An emergency-stop station sits on the outer face of a machine column, and its 6 mm cable must be protected on the way down. Measured from the floor, the station's underside is at 1540 mm, and the cable enters the column through a grommet at 300 mm, whose flange is 19 mm across. A foot gusset ends at 260 mm and limits the room below. The column face is flat, 150 mm or more wide, and can be drilled and tapped where needed. The hall is dry and dusty, people pass close by, and 30 are needed a year.

A closed tube protects the cable on all sides and needs no lid, so I saw it from 30 x 30 x 2 mm aluminium section. At 1276 mm long it runs from 262 to 1538 mm and leaves 2 mm to the gusset and to the station.

Three M5 screws hold it, 200 mm from each end and in the middle. Their heads bear on the inside of the back wall, through 5.5 mm holes. Opposite each one is an 11 mm hole in the front, which lets the 9.5 mm head and the driver through. Nothing then stands out to catch on clothing.

The cable leaves through a 20 mm hole in the back, 38 mm above the lower end. That puts it at 300 mm, level with the grommet, and it clears the 19 mm flange so that the duct lies flat on the column.

CAD program (CadQuery, mm):

```python
"""Stop duct. z runs up from its lower end, which lies 262 above the floor; its back, on the column, faces -y."""

import cadquery as cq

STOP_DUCT = dict(w=30, h=30, wall=2, z=262, l=1276)
DUCT_END = 200
LEAD_HOLE = dict(d=16, clear=20, switch=9, hoses=20, stop=300)
CLEAR = {4: 4.5, 5: 5.5, 6: 6.6, 8: 9, 10: 11, 12: 13.5, 16: 17.5}


def duct_stations(duct):
    return [DUCT_END, duct["l"] / 2, duct["l"] - DUCT_END]


def holes(body, y, stations, d, depth):
    """Holes at heights `stations`, cut from the face at y; a positive depth runs towards -y."""
    face = cq.Workplane("XZ", origin=(0, y, 0))
    return body.cut(face.pushPoints([(0, s) for s in stations]).circle(d / 2).extrude(depth))


def rounded_bar(w, h, r, l):
    return cq.Workplane("XY").rect(w, h).extrude(l).edges("|Z").fillet(r)


def box_tube(tube):
    w, h, wall, l = tube["w"], tube["h"], tube["wall"], tube["l"]
    outside = rounded_bar(w, h, 2 * wall, l)
    inside = rounded_bar(w - 2 * wall, h - 2 * wall, wall, l)
    return outside.cut(inside)


def duct_holes(body, duct, d=CLEAR[5]):
    """Screw holes in a duct's back, and the driver's holes in its front."""
    stations = duct_stations(duct)
    body = holes(body, -duct["h"] / 2, stations, d, -duct["wall"])
    return holes(body, duct["h"] / 2, stations, CLEAR[10], duct["wall"])


duct = box_tube(STOP_DUCT)
duct = duct_holes(duct, STOP_DUCT)
duct = holes(
    duct, -STOP_DUCT["h"] / 2, [LEAD_HOLE["stop"] - STOP_DUCT["z"]], LEAD_HOLE["clear"], -STOP_DUCT["wall"]
)

result = duct
```
